A loading door of 1.5 mm stainless sheet, 532 wide and 131 high, is hinged along its lower edge. Opened, it hangs against the machine's front and rests on its own flush pull. Operators then lean on it, with up to 200 N. The sheet round the pull needs reinforcing from behind.

Measured from the pull's centre:
- The pull's flange, 121 x 62, lies on the outside. Its cup, 88 x 48, passes through the sheet and reaches 25 behind its outer face.
- The door's upper fold begins 41 above, the hinge leaf 74 below.
- Magnet strikes begin 208 to either side.
- The shut door leaves 18 mm of depth.
- No fastening may show on the outer face.

One for each machine.

Up to 200 N passes from the thin door into the pull's flange, so I back the sheet with a plate that spreads it. At 260 x 80 it reaches about 70 beyond the flange on each side, and its upper edge stops 1 mm short of the door's fold.

It is 3 mm 316L. Twice the door's thickness gives eight times its bending stiffness, and the same metal can be spot-welded from behind without a screw through the face.

The window for the cup is 94 x 54, 3 mm clear all round, so sideways the plate needs no exact placing. The outer corners have a radius of 10 and those of the window 7. The part is cut flat by laser and needs no folds: the door's own edges stiffen the rest.

CAD program (OpenSCAD, mm):

```openscad
// Door doubler.

$fn = 96;

eps = 0.01;

plate = 3;
pull_cup = [88, 48];
doubler = [260, 80];  // behind the pull, on which the open door rests
doubler_gap = 3;

// A rectangle with round corners, between two heights.
module slab(size, radius, zs) {
    translate([0, 0, zs[0]])
        linear_extrude(zs[1] - zs[0])
            offset(r = radius)
                square([size[0] - 2 * radius, size[1] - 2 * radius], center = true);
}

difference() {
    slab(doubler, 10, [0, plate]);
    slab([for (side = pull_cup) side + 2 * doubler_gap], 7, [-eps, plate + eps]);
}
```
